- The rear half of a therapist's wired hand controller; it must join the front half and carry the circuit board.
- Datum: the seam plane, at the case's centre; z toward the front.
- Front half: 76 x 160 mm at the seam, corners of 10 mm. Its lip, 1 mm thick, enters this part by 1.5 mm, 1.2 mm inside the outline.
- Board: 64 x 142 x 1.6 mm, underside at z = -5.5, with 3.2 mm holes at x = ±26, y = ±66. The front's pillars press on it there, and are bored for 2.9 mm tapping screws.
- A cable bush with a 7 mm neck sits on the seam at the lower end. A sounder needs an opening in the right side at y = 38.
- The controller stands in a metal tray with 23 mm between back and front; the front half takes 11. The back must not scratch or catch.
- Held in the hand, wiped with disinfectant.
- 300 a year.

A thin shell with bosses, handled and wiped daily, suits moulded ABS. I keep every opening on the seam or in line with the mould's pull, so the mould needs no slide.

The shell is 11 mm deep with a 2.2 mm wall, 1.5 degrees of draft and a 4 mm rounding round the back. That leaves 1 mm of play in the tray. A rebate 1.7 mm deep takes the front's lip, with 0.2 mm beside it and below it.

Four bosses, 9.6 mm across at the top, carry the board at z = -5.5. Each has a 2 mm floor with a 3.4 mm hole, and a 6 mm well from outside. One screw clamps back, board and front together, and its head lies about 1 mm below the surface, clear of the tray. The bosses' roots have a radius of 0.6 mm.

Half of the cable's 7 mm hole and half of the 26 x 2.4 mm sound slot are notches in the rim.

The part in CadQuery (millimetres):

```python
"""Controller back."""

import math
import cadquery as cq

SEAM_PLAY = 0.2
CASE_W = 76
CASE_L = 160
CASE_HALF = 11
CASE_R = 10
CASE_EDGE = 4
CASE_WALL = 2.2
CASE_SCREWS = [(x, y) for x in (-26, 26) for y in (-66, 66)]
CASE_OUTLET_D, SOUND_SLOT = 7, (26, 2.4, 38)
HAND_BOARD_Z = -5.5
CLEAR = {3: 3.4, 4: 4.5, 5: 5.5, 6: 6.6, 8: 9}


def pins(z, d, length, end_d):
    """Tapered pins at the case screws, down from z."""
    pin = cq.Solid.makeCone(d / 2, end_d / 2, length, cq.Vector(0, 0, 0), cq.Vector(0, 0, -1))
    return (
        cq.Workplane("XY", origin=(0, 0, z))
        .pushPoints(CASE_SCREWS)
        .eachpoint(lambda loc: pin.moved(loc), combine=True)
    )


def rounded_box(inset):
    return (
        cq.Sketch()
        .rect(CASE_W - 2 * inset, CASE_L - 2 * inset)
        .vertices()
        .fillet(CASE_R - inset)
    )


def case_body(wall=0.0):
    """The back half of the controller as a solid, that far under its skin. With a wall it runs on past the seam."""
    low, slope = -3 if wall else 0, math.tan(math.radians(1.5))
    sections = [
        rounded_box(wall + z * slope).moved(cq.Location(cq.Vector(0, 0, -z)))
        for z in (low, CASE_HALF - wall)
    ]
    return (
        cq.Workplane("XY")
        .placeSketch(*sections)
        .loft(ruled=True)
        .faces("<Z")
        .edges()
        .fillet(CASE_EDGE - wall)
    )


def case_notches():
    """The lead's outlet and the sounder's slot, both on the seam."""
    length, width, at = SOUND_SLOT
    outlet = (
        cq.Workplane("XZ", origin=(0, -CASE_L / 2 - 2, 0))
        .circle(CASE_OUTLET_D / 2)
        .extrude(-6)
    )
    slot = (
        cq.Workplane("XY", origin=(CASE_W / 2 - 1, at, -width / 2))
        .rect(6, length)
        .extrude(4 + width / 2)
    )
    return outlet.union(slot)


CASE_SEAT = HAND_BOARD_Z - 2

lip = (CASE_WALL - SEAM_PLAY) / 2
seam = cq.Workplane("XY").placeSketch(rounded_box(lip)).extrude(-1.7)

back = case_body().cut(seam).cut(case_body(CASE_WALL)).cut(case_notches())

back = back.union(pins(HAND_BOARD_Z, 9.6, CASE_HALF - 1 + HAND_BOARD_Z, 9.9))
back = (
    back.edges("%CIRCLE")
    .filter(lambda e: e.IsClosed() and abs(e.Center().z - (CASE_WALL - CASE_HALF)) < 0.01)
    .fillet(0.6)
)

screw_holes = (
    cq.Workplane("XY", origin=(0, 0, HAND_BOARD_Z))
    .pushPoints(CASE_SCREWS)
    .circle(CLEAR[3] / 2)
    .extrude(-2)
)
back = back.cut(screw_holes).cut(pins(CASE_SEAT, 6, 4, 6.2))

result = back
```
